Please design the rotor that makes an underwater crawler stick to a ship. It spins the water in a round chamber open to the hull; the low pressure in the vortex should pull with 240 N at 1,400 rpm. Assume that the water turns at 0.7 of rotor speed.

Datum: the top of the rotor on its axis, z down toward the hull. The chamber is Ø150 and its roof lies 2 mm above the datum. A finger grille closes the bottom. Its outer face is at z 26, and the rotor must stay 10 mm away from that.

The metal hub has a Ø23.95 pilot from z 0 to 4, then a Ø48 flange down to z 10. Four M4 threads lie on a 38 mm circle, for screws from above.

The motor gives 3 N m at most. Sea water, with sand at times. Ten a year.

The pull is π/4 · ρ · (0.7ω)² · R⁴. With ω = 147 rad/s it reaches 240 N at R = 73 mm, so the rotor is Ø146, which leaves 2 mm to the chamber's wall.

Twelve straight radial vanes, 3 mm thick, drag the water round. They need no curve, since nothing has to be pumped through. They start at radius 36, clear of the hub, and leave 16 mm between neighbours there, wide enough for a stout cutter. Total height is 16 mm, the most the grille's distance allows.

The 4 mm backplate fits the hub's pilot and rests on its flange. Screw heads are sunk flush, as the roof is only 2 mm away. If friction failed, 3 N m would put 39 N on each screw, or under 6 MPa on the plastic.

Acetal does not corrode and is light. For ten a year the blank is turned and the passages are milled.

The part in OpenSCAD (millimetres):

```openscad
// Impeller. It lies on its backplate, with the vanes upward.

$fn = 192;

SCREW = 4;
CLEARANCE = 4.5;  // ISO 273, medium
SUNK_HEAD = 2.24;  // ISO 10642: head over thread
HUB_L = 16;
IMPELLER_D = 146;
IMPELLER_H = HUB_L;
IMPELLER_BACK = 4;
IMPELLER_BORE = 24;
IMPELLER_PCD = 38;
VANE_COUNT = 12;
VANE_T = 3;
VANE_ROOT_R = 36;
eps = 0.01;

module circle_of(radius, count, start = 0) {
    for (k = [0 : count - 1])
        rotate(start + k * 360 / count)
            translate([radius, 0])
                children();
}

// Screw hole upward from z = 0, with the head sunk into the underside.
module countersunk(size, thickness) {
    head_r = SUNK_HEAD * size / 2;
    translate([0, 0, -eps]) {
        cylinder(d = CLEARANCE, h = thickness + 2 * eps);
        cylinder(r1 = head_r + eps, r2 = 0, h = head_r + eps);
    }
}

module vanes() {
    linear_extrude(IMPELLER_H)
        intersection() {
            circle(d = IMPELLER_D);
            circle_of(VANE_ROOT_R, VANE_COUNT)
                translate([0, -VANE_T / 2])
                    square([IMPELLER_D, VANE_T]);
        }
}

module impeller() {
    difference() {
        union() {
            vanes();
            linear_extrude(IMPELLER_BACK)
                circle(d = IMPELLER_D);
        }
        translate([0, 0, -eps])
            cylinder(d = IMPELLER_BORE, h = IMPELLER_BACK + 2 * eps);
        circle_of(IMPELLER_PCD / 2, 4, 45)
            countersunk(SCREW, IMPELLER_BACK);
    }
}

impeller();
```
